A 5 inch latex balloon, blown to 110 mm and knotted, is the body of a toy boxer. This part holds it neck down and plugs into a turning socket; players swap balloons by hand. Millimetres from the turning axis; heights above the table.
- Knot: about 6.4 across.
- Socket: 16 diameter at its rim, height 15.4, tapering to 15.8 at its floor, 9.8. Two ledges, centred on 90° and 270°, face down at 11.3, out to radius 8.6, each 100° long.
- Socket notches: 1.1 wide, 2.6 deep, out to radius 8.8, in three groups centred on 135°, 210° and 330°, five notches each at 15° steps.
- Surrounding well: 46 diameter, floor at 15.4; the deck around it reaches 19.5.
- A front grip plugs in from above, 19 ahead, at 270°: tenon 9 × 3.2, with 0.5 barbs whose catch faces lie 6.9 below its shoulder.
- Torque: 0.07 N m. Volume: 200,000 yearly.

The knot does the holding. The neck is stretched thin, drawn sideways through a 1.4 mm throat and settles in a 3 mm keyhole. A 7 mm wide opening below lets the knot follow. The knot pulls the balloon down onto a rounded rim of 21 mm radius, and the six spokes are dished to let it sink there.

The rim's 45 mm wall turns inside the well, and its 53 mm flange passes above the deck. Three keys fit the notches and carry the torque. Their uneven spacing lets the holder seat only at the five settings.

Two prongs, 4 mm wide and 1 mm thick, snap under the ledges. They bend 0.42 mm over about 6.75 mm, a strain of 1.5 × 1 × 0.42 / 6.75² = 1.4 %, which ABS takes repeatedly. Their barbs are ramped on both sides, so a pull releases them. A mortise at the front takes the grip's tenon. All of this comes from one mould without slides.

CAD program (build123d, mm):

```python
"""Holder."""

from math import radians, tan
from build123d import *

WALL, RIB, PLAY, FIT = 1.5, 1.1, 0.15, 0.2  # PLAY on each side of a guide, FIT across a pin
DRAFT, FINE_DRAFT, SIDE_DRAFT = 1, 0.6, 1.5
DISC_TOP_Z = 9.8
SOCKET_D = 16
JOURNAL_TOP_Z = 15.4
KEY_ANGLES = (135, 210, 330)
KEY_W = 0.9
KEY_H = 0.6
KEY_L = 2.6
LATCH_Z = 11.3
HOLDER_D, FLANGE_D, HOLDER_Z, HOLDER_TOP_Z, FLANGE_T = 45, 53, 16, 25.2, 1.4
SPOKES, SPOKE_T, DISH_ANGLE, RIM_EDGE_R = 6, 1.5, 75, 0.7
HUB_TOP_Z, HUB_T, NECK_D, NECK_THROAT, KNOT_GAP, KNOT_ANGLE = 19, 2, 3, 1.4, 7, 30
PRONG_ANGLE, PRONG_W, PRONG_T, PRONG_R, PRONG_BARB, SLIT = 90, 4, 1, 7.75, 0.6, 1
PRONG_CREST_Z = LATCH_Z + PLAY - PRONG_BARB
CLEAT_Y = -19
TENON_W = 9
TENON_T = 3.2
HOOK_BARB = 0.5
HOOK_Z = 18.3
BALLOON_SEAT = [(7, HUB_TOP_Z), (13.5, 20.9), (18.5, 23), (21.3, 25), (23.8, 28.2)]  # (radius, z): the stretched neck draws it down into the holder's rim
ON_AXIS = (Align.CENTER, Align.CENTER, Align.MIN)


def slope(angle):
    return tan(radians(angle))


def level(z):
    return Plane.XY.offset(z)


def hub_gaps():
    """The openings in the holder's hub: one through which the knot slides in, and one for each prong."""
    with BuildPart() as gaps:
        with BuildSketch(level(DISC_TOP_Z)):
            Rectangle(SOCKET_D / 2 + 1, KNOT_GAP, rotation=KNOT_ANGLE, align=(Align.MIN, Align.CENTER))
            Rectangle(2 * PRONG_R - 0.5, PRONG_W + 2 * SLIT, rotation=PRONG_ANGLE)
        extrude(amount=HUB_TOP_Z - FLANGE_T - DISC_TOP_Z, taper=DRAFT)
    return gaps.part


def prong_ways():
    """The ways down past the hub, through which the mould forms the prongs' barbs."""
    with BuildPart() as ways:
        with BuildSketch(level(DISC_TOP_Z)):
            Rectangle(SOCKET_D + 2, PRONG_W + 2 * SLIT + 0.2, rotation=PRONG_ANGLE)
            Circle(PRONG_R - 0.5, mode=Mode.SUBTRACT)
        extrude(amount=HUB_TOP_Z - DISC_TOP_Z)
    return ways.part


def hook_room():
    """The pocket under the front grip's mortise, for the grip's barbs."""
    with BuildPart() as room:
        with BuildSketch(level(HOLDER_Z)):
            with Locations((0, CLEAT_Y)):
                Rectangle(TENON_W + 2 * HOOK_BARB + 2 * FIT, TENON_T + FIT + 0.2)
        extrude(amount=HOOK_Z + PLAY - HOLDER_Z, taper=DRAFT)
    return room.part


outer, hub, floor_z = HOLDER_D / 2, (SOCKET_D - FIT) / 2, HUB_TOP_Z - FLANGE_T
lean = (HOLDER_TOP_Z - HOLDER_Z) * slope(SIDE_DRAFT)
seat_r = BALLOON_SEAT[0][0]
with BuildPart() as holder:
    with BuildSketch(Plane.XZ) as section:
        Polygon((outer - WALL - lean, HOLDER_Z), (outer - lean, HOLDER_Z), (outer, HOLDER_TOP_Z - FLANGE_T), (FLANGE_D / 2, HOLDER_TOP_Z - FLANGE_T),
                (FLANGE_D / 2, HOLDER_TOP_Z - 0.4), (FLANGE_D / 2 - 0.4, HOLDER_TOP_Z), (outer - WALL, HOLDER_TOP_Z), align=None)
        fillet(section.vertices().sort_by_distance((outer - WALL, HOLDER_TOP_Z, 0))[0], RIM_EDGE_R)
        tip = hub - (JOURNAL_TOP_Z - DISC_TOP_Z) * slope(DRAFT)
        Polygon((0, floor_z), (hub - HUB_T - 0.2, floor_z), (hub - HUB_T, DISC_TOP_Z), (tip - 0.4, DISC_TOP_Z), (tip + 0.4 * slope(DRAFT), DISC_TOP_Z + 0.4),
                (hub + (HOLDER_Z - JOURNAL_TOP_Z) * slope(DRAFT), HOLDER_Z), (hub - 0.1, HUB_TOP_Z), (0, HUB_TOP_Z), align=None)
    revolve(axis=Axis.Z)
    # Spokes, dished to let the balloon down onto the rim
    with BuildPart():
        with BuildSketch(level(HOLDER_Z)):
            with PolarLocations((hub + outer - WALL) / 2 - 0.1, SPOKES):
                Rectangle(outer - hub, SPOKE_T)
        extrude(amount=HOLDER_TOP_Z - 1.4 - HOLDER_Z, taper=FINE_DRAFT)
        with Locations((0, 0, HUB_TOP_Z - 1)):
            Cone(seat_r - slope(DISH_ANGLE), seat_r + 9 * slope(DISH_ANGLE), 10, align=ON_AXIS, mode=Mode.SUBTRACT)
    with BuildSketch(level(HOLDER_Z)):
        with Locations(*[Rot(0, 0, key) * Pos(SOCKET_D / 2 - 0.2, 0) for key in KEY_ANGLES]):
            Rectangle(2 * KEY_H + 0.4, KEY_W)
    extrude(amount=JOURNAL_TOP_Z - KEY_L + 2 * PLAY - HOLDER_Z, taper=DRAFT)
    # Two prongs snap under the socket's ledges; their barbs are ramped, so the holder pulls out for a new balloon
    add([hub_gaps(), prong_ways()], mode=Mode.SUBTRACT)
    with BuildSketch(level(DISC_TOP_Z)):
        Rectangle(SOCKET_D, PRONG_W, rotation=360 / SPOKES, align=(Align.MIN, Align.CENTER))
    extrude(amount=HOLDER_Z - DISC_TOP_Z, mode=Mode.SUBTRACT)
    with BuildPart():
        with BuildSketch(Plane.XZ):
            tip_z, back = DISC_TOP_Z + FIT, PRONG_R - PRONG_T
            Polygon((back, tip_z), (PRONG_R, tip_z), (PRONG_R + PRONG_BARB, PRONG_CREST_Z - 0.2), (PRONG_R + PRONG_BARB, PRONG_CREST_Z), (PRONG_R, PRONG_CREST_Z + PRONG_BARB),
                    (PRONG_R - 0.1, HUB_TOP_Z), (back - 0.1, HUB_TOP_Z), align=None)
        revolve(axis=Axis.Z)
        with BuildSketch(level(DISC_TOP_Z)):
            Rectangle(2 * SOCKET_D, PRONG_W, rotation=PRONG_ANGLE)
        extrude(amount=HUB_TOP_Z, taper=-FINE_DRAFT, mode=Mode.INTERSECT)
    # Keyhole for the neck, which is stretched thin to pass the throat
    with BuildSketch(level(floor_z)):
        Circle(NECK_D / 2)
        Rectangle(hub, NECK_THROAT, rotation=KNOT_ANGLE, align=(Align.MIN, Align.CENTER))
        Polygon((hub / 4, 0), (hub + 0.5, -3), (hub + 0.5, 3), rotation=KNOT_ANGLE, align=None)
    extrude(amount=FLANGE_T, mode=Mode.SUBTRACT)
    # Mortise for the front grip
    with BuildSketch(level(HOLDER_Z)):
        with Locations((0, CLEAT_Y - 1)):
            RectangleRounded(TENON_W + 2 * HOOK_BARB + 2 * WALL, TENON_T + 2 * RIB + 2.6, 1)
        Circle(outer - 0.8, mode=Mode.INTERSECT)
    extrude(amount=HOLDER_TOP_Z - HOLDER_Z, taper=FINE_DRAFT)
    with BuildSketch(level(HOOK_Z)):
        with Locations((0, CLEAT_Y)):
            Rectangle(TENON_W + FIT, TENON_T + FIT)
    extrude(amount=HOLDER_TOP_Z - HOOK_Z, taper=-FINE_DRAFT, mode=Mode.SUBTRACT)
    add(hook_room(), mode=Mode.SUBTRACT)

result = holder.part
```
